In the stand of a sliding fixture, a short member bridges two parallel steel bearers and takes the fixture's end stop. Two are needed a year.

Take the inner bearer's side face and the bearers' top face as datums.

- The bearers' facing sides are 423.8 mm apart, and the bearers are 76.2 mm high.
- A pad 170 mm long and 54 mm deep lies on the member, with its underside level with the bearers' tops. It is centred 330 mm from the datum face and 2 mm behind the member's axis.
- A stop block sits on the rear face, 264 mm from the datum face. It is pushed forward with up to 3.5 kN, 23 mm above the bearers' tops.
- A cylinder hangs behind the member. Its front is 47 mm behind the member's axis.

The stop's thrust acts above the member, so it twists as well as bends. A closed section suits that better than an angle or channel. I use S235 box tube, 76.2 mm square with a 4.76 mm wall, sawn square to 423.8 mm and welded between the bearers.

The thrust acts 61 mm above the tube's axis, which is a torque of 3,500 x 0.061 = 214 N·m. Even if one end took it all, the shear in the wall would be about 4 MPa. Bending adds about 12 MPa.

The pad settles the width. The tube has about 57 mm of flat on top for a 54 mm pad, while a 50.8 mm tube would be too narrow. Its rear face is 38.1 mm from the axis, so the cylinder stays about 9 mm clear. The top comes level with the bearers without packing.

CAD program (CadQuery, mm):

```python
"""Stand cross tube, drawn on end: Z = 0 is its end at the inner bearer's side face, and its axis lies 38.1 mm below the bearers' tops."""

import cadquery as cq

TUBE = 76.2
WALL = 4.76
RAIL_X = 500

length = RAIL_X - TUBE

bore = (
    cq.Workplane("XY")
    .rect(TUBE - 2 * WALL, TUBE - 2 * WALL)
    .extrude(length)
    .edges("|Z")
    .fillet(WALL)
)

result = (
    cq.Workplane("XY")
    .rect(TUBE, TUBE)
    .extrude(length)
    .edges("|Z")
    .fillet(2 * WALL)
    .cut(bore)
)
```
